Design the leg that joins an office chair's hub to one castor. The datum is the point where the leg's axis leaves the hub's upright face, 41.3 mm from the column. From there the axis slopes down outward by 2.3 degrees.

A solid steel tongue, 15.875 wide and 34.925 high with R4.5 corners, reaches 85 mm along the axis. It has an M6 thread in its underside at 26 mm. The leg must come off the tongue for packing.

The castor's socket is an upright steel tube, 14.29 mm in diameter and 38.8 long. The centre of its foot lies 284.9 mm out along the axis and 22.6 mm below it, and it will be welded in. A push-in plug needs 10 mm of depth at the outer end.

The castor pushes up with 730 N, at worst 18 mm outside its stem. Shoes scuff the leg. We need 100,000 a year.

The leg is a cantilever that must slide over a rectangular tongue, so a rectangular tube stood on edge does both jobs. I take cold-drawn S355 tube of 19.05 × 38.1 × 1.4 mm, whose bore has no weld seam and holds 0.2 mm. Its bore leaves 0.19 mm a side on the tongue, enough to slide by hand; the inner seam of ordinary welded tube would jam there.

Just beyond the tongue the moment is 730 N × 217 mm = 158 N m. On a section modulus of 1,262 mm³ that gives 125 MPa, about a third of yield.

The tube is sawn to 302 mm, which leaves 10 mm for the plug beyond the socket. The inner end is cut at 2.3 degrees, so that it stands upright against the hub. Two holes are drilled, both in the lower wall only: 6.6 mm for an M6 screw and 14.5 mm for the socket. The visible top stays whole. Powder coating takes the scuffs. The inner end is stopped with a plug while it is coated, because powder in the bore would take up the gap on the tongue.

The part in CadQuery (millimetres):

```python
"""Leg."""

import cadquery as cq

HUB_D = 82.55
LEG_W, LEG_H, LEG_WALL, LEG_R = 19.05, 38.1, 1.4, 5.5
LEG_L, LEG_Z, LEG_SLOPE, LEG_SCREW = 302, 92, 2.3, 26
CASTOR_R, CASTOR_Z = 325, 58
FERRULE_HOLE = 14.5
LEG_FRAME = cq.Location((HUB_D / 2, 0, LEG_Z), (0, 1, 0), LEG_SLOPE)
FERRULE_IN_LEG = LEG_FRAME.inverse * cq.Location((CASTOR_R, 0, CASTOR_Z))


def leg_bar(width, height, radius, length):
    """A bar along the leg, its inner end cut upright to stand against the hub."""
    bar = (
        cq.Workplane("YZ", origin=(length, 0, 0))
        .rect(width, height)
        .extrude(-length - 5)
        .edges("|X")
        .fillet(radius)
    )
    inner_end = (
        cq.Workplane("XY")
        .box(10, 2 * LEG_W, 2 * LEG_H, centered=(False, True, True))
        .translate((-10, 0, 0))
        .rotate((0, 0, 0), (0, 1, 0), -LEG_SLOPE)
    )
    return bar.cut(inner_end)


leg = leg_bar(LEG_W, LEG_H, LEG_R, LEG_L).cut(
    leg_bar(LEG_W - 2 * LEG_WALL, LEG_H - 2 * LEG_WALL, LEG_R - LEG_WALL, LEG_L)
)
screw_hole = cq.Workplane("XY", origin=(LEG_SCREW, 0, 0)).circle(3.3).extrude(-LEG_H)
ferrule_hole = cq.Workplane(cq.Plane(FERRULE_IN_LEG)).circle(FERRULE_HOLE / 2).extrude(LEG_H / 2)

result = leg.cut(screw_hole).cut(ferrule_hole)
```
